The motor that turns a robot on its base stands upright, and drives a large gear well below the end of its own shaft. This pinion bridges the distance.

From the motor's mounting face, downward:

- Motor shaft 32 mm, from a shoulder at 10 mm to its end at 70 mm, with a 10 x 8 mm key from 15 to 65 mm and an M12 thread in the end.
- Mating gear: module 3, 88 teeth, 20°, from 103 to 128 mm, on centres of 168 mm.
- The housing's iron floor begins at 134 mm.

The pinion is fitted to the motor first and goes down with it through a hole that narrows to 88 mm. Torque is 30 N m, 80 N m at peak, in both directions. It runs in grease. Backlash should be about 0.12 mm and steady round the turn, as it shows at the robot's hand. The shop can't grind teeth. 3,000 are needed each year.

Centres of 168 mm with an 88-tooth mate leave 24 teeth for the pinion. Its tip is 78 mm across and passes the 88 mm hole.

Since the teeth can't be ground, they must not move after cutting. The blank is turned from 42CrMo4 that is already tempered, the keyway is broached, the bore is ground, and the teeth are hobbed last, located from that bore. They run true to the motor's shaft, and no quench follows.

The teeth are 27 mm wide and overlap the mating gear by 1 mm at each end. At peak, 80 N m on a 36 mm radius is 2.2 kN, or about 90 MPa in bending at the root.

The hub is 56 mm across, less than the 64.5 mm root circle, so the hob runs out over it freely. Past the shaft's end the bore opens to 42 mm. A screw and a 37 mm washer go in there and clamp the pinion against the shaft's shoulder. The tube that remains carries the overhung load at about 9 MPa.

The part in CadQuery (millimetres):

```python
"""J1 pinion. z = 0 is the motor's mounting face, and +z points down along its shaft."""

import math
import cadquery as cq

LEAD = 0.5  # lead-in chamfer of bores, spigots and shaft ends
KEYS = {24: (8, 7, 4), 32: (10, 8, 5)}  # DIN 6885, by motor shaft: width, height, sunk
MOTOR_SHAFT, MOTOR_REACH = 32, 70
HUB_GAP = 10  # from a motor's face to its shaft's shoulder
J1_PINION = (3, 24)  # module, teeth
BACKLASH = 0.06  # off each tooth
GEAR_Z = 340
GEAR_WIDTH = 25
J1_MOTOR_Z = 468


def polar(r, angle):
    return r * math.cos(math.radians(angle)), r * math.sin(math.radians(angle))


def contour(steps, side):
    """(radius, z) along steps, with a lead-in at both ends; side is 1 outside and -1 in a bore."""
    points = [(d / 2, z) for d, start, end in steps for z in (start, end)]
    (r0, z0), (r1, z1) = points[0], points[-1]
    return [(r0 - side * LEAD, z0), (r0, z0 + LEAD), *points[1:-1], (r1, z1 - LEAD), (r1 - side * LEAD, z1)]


def keyway(d, start, end):
    """The slot in a hub, toward +x."""
    width, height, sunk = KEYS[d]
    keyway_top = d / 2 + height - sunk + 0.3
    return cq.Workplane(origin=(0, 0, start)).box(keyway_top, width, end - start, centered=(False, True, False))


def flank(module, teeth, backlash, heights=(-0.9, -0.5, 0, 0.5, 1.1)):
    """(radius, half angle of the tooth) up an involute of 20 degrees, at heights in modules over the pitch circle."""
    pitch, pressure = module * teeth / 2, math.radians(20)
    base = pitch * math.cos(pressure)
    half = (math.pi * module / 2 - backlash) / (2 * pitch) + math.tan(pressure) - pressure
    radii = [pitch + module * k for k in heights]
    rolls = [math.acos(min(base / r, 1)) for r in radii]
    return [(r, math.degrees(half - math.tan(a) + a)) for r, a in zip(radii, rolls)]


def tooth_gap(module, teeth, start, end):
    """One gap between two teeth, on +x."""
    side = [polar(r, 180 / teeth - half) for r, half in flank(module, teeth, BACKLASH)]
    root = (module * (teeth / 2 - 1.25), side[0][1] - 0.3 * module)
    return (
        cq.Workplane(origin=(0, 0, start - 1))
        .moveTo(root[0], 0)
        .lineTo(*root)
        .radiusArc(side[0], 0.42 * module)
        .spline(side[1:], includeCurrent=True)
        .lineTo(side[-1][0] + module, 0)
        .mirrorX()
        .extrude(end - start + 2)
    )


def tip(module, teeth):
    return module * (teeth + 2)


J1_PINION_END = J1_MOTOR_Z - GEAR_Z + 1
GEAR_START = J1_PINION_END - GEAR_WIDTH - 2
outside = [(56, HUB_GAP, GEAR_START), (tip(*J1_PINION), GEAR_START, J1_PINION_END)]
inside = [(MOTOR_SHAFT, HUB_GAP, MOTOR_REACH + 0.5), (42, MOTOR_REACH + 0.5, J1_PINION_END)]

wheel = (
    cq.Workplane("XZ")
    .polyline(contour(outside, 1) + contour(inside, -1)[::-1])
    .close()
    .revolve(360, (0, 0, 0), (0, 1, 0))
    .cut(keyway(*inside[0]))
)

# the gear has a tooth on +x
module, teeth = J1_PINION
gap = tooth_gap(module, teeth, GEAR_START, J1_PINION_END)
for k in range(teeth):
    wheel = wheel.cut(gap.rotate((0, 0, 0), (0, 0, 1), 360 * (k + 0.5) / teeth))

result = wheel
```
